Upper half of a telescopic strut that guides a coil spring on a toy car's wheel. All distances run from its upper pivot along the strut.

- Pivot: a fixed shoulder screw, 3.5 mm across and 3.8 mm long between its faces.
- Sliding partner: a 3.5 mm rod of glass-filled nylon. Its tip lies 15 mm from the pivot at rest, 9 mm when closed and about 18 mm when fully out.
- End stop: the rod carries a 7 mm shoulder, which must land on this piece when it is 31.5 mm from the pivot.
- Spring: 9.5 mm outside, 7.9 mm inside; its upper end sits 6.5 mm from the pivot.
- Load: about 20 N along the strut when it closes hard.
- No oil or grease; household dust.
- 200,000 a year.

With no lubricant, the sliding pair decides the material. Acetal runs well against the nylon rod, and it moulds cheaply at 200,000 a year.

The tube is 7 mm outside, which leaves 0.45 mm all round inside the spring. Its bore is 3.7 mm, for 0.2 mm of play on the rod. It ends at 31.5 mm, so its rim is the bump stop: 20 N on 28 mm² is under 1 MPa. The bore is blind at 7.5 mm, so the closed rod's tip stays 1.5 mm off its floor. Fully out, the rod is still guided over more than 13 mm.

A 10.2 mm disc seats the spring. The eye is 3.6 mm wide on the 3.8 mm shoulder, so it swings freely with the screw tight.

The mould parts through the strut's axis, and a slide cores the long bore.

The part in CadQuery (millimetres):

```python
"""Strut barrel, drawn upside down: the upper pivot is the origin, and z runs down the strut."""

import cadquery as cq

SHOULDER_L = 3.8
PIVOT_BORE = 3.7
PLAY = 0.2
STRUT = 46
STRUT_SEAT = 6.5
STRUT_BUMP = 6
SPRING_OD = 9.5

STRUT_ROD = 3.5
STRUT_EYE = 7.6
STRUT_SPIGOT = 2


def strut_end():
    """Eye on x at the origin, and the spring's seat above it."""
    half = SHOULDER_L / 2 - 0.1
    eye = cq.Workplane("YZ").circle(STRUT_EYE / 2).extrude(half, both=True)
    neck = (
        cq.Workplane("YZ")
        .center(0, (STRUT_SEAT - 1) / 2)
        .rect(5.2, STRUT_SEAT - 1)
        .extrude(half, both=True)
    )
    seat = (
        cq.Workplane("XY")
        .workplane(offset=STRUT_SEAT - 1.5)
        .circle((SPRING_OD + 0.7) / 2)
        .extrude(1.5)
    )
    pivot = cq.Workplane("YZ").circle(PIVOT_BORE / 2).extrude(half, both=True)
    return eye.union(neck).union(seat).cut(pivot)


end = STRUT - STRUT_SEAT - STRUT_SPIGOT - STRUT_BUMP
tube = cq.Workplane("XY").workplane(offset=STRUT_SEAT).circle(7 / 2).extrude(end - STRUT_SEAT)
bore = (
    cq.Workplane("XY")
    .workplane(offset=STRUT_SEAT + 1)
    .circle((STRUT_ROD + PLAY) / 2)
    .extrude(end - STRUT_SEAT - 1)
)
barrel = strut_end().union(tube).cut(bore)

result = barrel
```
